This is the back and top of a small equipment box on a robot carriage, and it also holds the box down at the rear. Datum: the deck, the box's middle and its front face. Front and sides exist as one U-shaped sheet, 290 mm wide outside, ending 238.5 mm behind the front and 438.5 mm up, with a 3 mm square notch in each upper rear corner. The deck has two M6 threads, 110 mm to each side and 255 mm behind the front. On top stands a grease pump of 1.2 kg with a 22 mm threaded neck, 90 mm behind the front. Through the back go a cable grommet for a 70 mm hole, centred 60 mm up, an M6 earth screw 70 mm to one side and 90 mm up, and two M5 screws for a terminal strip, 92 mm to each side and 240 mm up. The strip sits inside, and its screws enter M5 weld nuts to DIN 929 on the outside of the back. Metal powder settles everywhere. We build 200 a year.

One strip of 1.5 mm DC01 does three jobs: a foot on the deck, the back and the top. It is laser-cut with all its holes and bent twice, at 1.5 mm inside radius. Making back and top from one sheet removes the seam along the rear upper edge, where powder would settle and creep in.

The strip is 290 mm wide, 240 mm deep and 440 mm high, so its inner faces land on the ends of the U-shaped sheet and can be welded there. The sheet's two notches clear the inside of the upper bend and are welded shut. The foot turns outward and reaches 26 mm behind the back. Its two 6.6 mm holes sit 15 mm out, where a driver comes straight down onto the screws with the box closed.

The pump's neck gets a 22.5 mm hole. Its 1.2 kg is light for a top that is carried along all four edges. The grommet's 70 mm hole and the earth hole are 76 mm apart between centres, which keeps the lug clear of the grommet's rim. The two holes for the terminal strip are 7 mm, to take the weld nuts' centring collars. The usual 5.5 mm clearance hole for M5 is 1.5 mm too small for the collars, and would keep the nuts from seating on the back.

Paint comes after welding, with a spot round the earth hole masked on the outside, so that the lug lies on bare metal.

The part in build123d (millimetres):

```python
"""Junction box top."""

from collections import namedtuple
from build123d import *

def grid(xs, ys):
    return [(x, y) for x in xs for y in ys]


def up(z=0, x=0, y=0):
    return Pos(x, y, z)


def left(y=0, x=0, z=0):
    return Plane((x, y, z), (1, 0, 0), (0, 1, 0)).location


def fore(x=0, y=0, z=0):
    return Plane((x, y, z), (0, 1, 0), (1, 0, 0)).location


Metric = namedtuple("Metric", "pitch clear head key")  # ISO 4762 class 12.9, set with a threadlocker that also seals; clearance holes ISO 273, except for M16
METRIC = {3: Metric(0.5, 3.4, 5.5, 2.5), 4: Metric(0.7, 4.5, 7, 3), 5: Metric(0.8, 5.5, 8.5, 4), 6: Metric(1, 6.6, 10, 5),
          8: Metric(1.25, 9, 13, 6), 10: Metric(1.5, 11, 16, 8), 12: Metric(1.75, 13.5, 18, 10), 16: Metric(2, 18, 24, 14)}
Screws = namedtuple("Screws", "points m length grip")  # grip: from the head to the tapped face
Ring = namedtuple("Ring", "bore od width")
CENTRE = [(0, 0)]
LUG_T, EARTH_WASHER = 1, Ring(6.4, 11, 0.7)  # lugs and toothed washers of the earth leads, on unpainted spots
EARTH_SCREW = Screws(CENTRE, 6, 10, LUG_T + EARTH_WASHER.width)
SHEET_T = 1.5
Enclosure = namedtuple("Enclosure", "x y width depth height")  # middle of its front edge
JUNCTION_BOX = Enclosure(450, -110, 290, 240, 440)
BOX_FOOT, BOX_SCREWS = 26, Screws(grid((-110, 110), [15]), 6, 12, SHEET_T)
BOX_EARTH = (70, 90)
PANEL_HOLE_D = 22.5
OILER_Y = 90
STRIP_Z = 240
STRIP_SCREWS = Screws([(-92, 0), (92, 0)], 5, 16, 6)
WELD_NUT_HOLE = 7  # takes the centring collar of a weld nut DIN 929 M5
CABLE_NOTCH = (70, 60)  # cable hole in the back: diameter and height
CUT = Mode.SUBTRACT


def outline(points):
    """A polygon; a corner's third number is its radius."""
    if sum(a[0] * b[1] - a[1] * b[0] for a, b in zip(points, points[1:] + points[:1])) < 0:
        points = points[::-1]
    with BuildSketch() as sketch:
        Polygon(*[p[:2] for p in points], align=None)
        for p in points:
            if len(p) > 2:
                fillet(sketch.vertices().sort_by_distance((p[0], p[1], 0))[0], p[2])
    return sketch.sketch


def discs(d, points=CENTRE):
    with BuildSketch() as sketch:
        with Locations(*points):
            Circle(d / 2)
    return sketch.sketch


def pad(sketch, z0, z1, at=Pos(), mode=Mode.ADD):
    extrude(at * Pos(0, 0, min(z0, z1)) * sketch, abs(z1 - z0), dir=Plane(at).z_dir, mode=mode)


def drilled(at, points, d, depth):
    pad(discs(d, points), -depth, 0, at, CUT)


def cleared(at, screws, depth=None):
    drilled(at, screws.points, METRIC[screws.m].clear, depth or screws.grip)


def folded(path, t):
    """The section of a sheet that lies to the left of path, bent at an inner radius of its thickness."""
    ways = [(Vector(b) - Vector(a)).normalized() for a, b in zip(path, path[1:])]
    near, far = [], []
    for p, a, b in zip(path, ways[:1] + ways, ways + ways[-1:]):
        q = Vector(p) + Vector(-a.Y - b.Y, a.X + b.X) * (t / (1 + a.dot(b)))
        turn = a.cross(b).Z
        radii = ([], []) if abs(turn) < 1e-6 else ([2 * t], [t]) if turn > 0 else ([t], [2 * t])
        near.append((*p, *radii[0]))
        far.append((q.X, q.Y, *radii[1]))
    return outline(near + far[::-1])


def top_path(box):
    """Foot, back and top of an enclosure, from the side."""
    return [(box.depth + BOX_FOOT, SHEET_T), (box.depth, SHEET_T), (box.depth, box.height), (0, box.height)]


def enclosure_top(box):
    pad(folded(top_path(box), SHEET_T), -box.width / 2, box.width / 2, fore())
    cleared(up(SHEET_T, 0, box.depth), BOX_SCREWS)
    drilled(left(box.depth, z=CABLE_NOTCH[1]), CENTRE, CABLE_NOTCH[0], SHEET_T)
    cleared(left(box.depth, *BOX_EARTH), EARTH_SCREW, SHEET_T)


STRIP_FACE = left(JUNCTION_BOX.depth, z=STRIP_Z)

with BuildPart() as top:
    enclosure_top(JUNCTION_BOX)
    drilled(up(JUNCTION_BOX.height), [(0, OILER_Y)], PANEL_HOLE_D, SHEET_T)
    drilled(STRIP_FACE, STRIP_SCREWS.points, WELD_NUT_HOLE, SHEET_T)

result = top.part
```
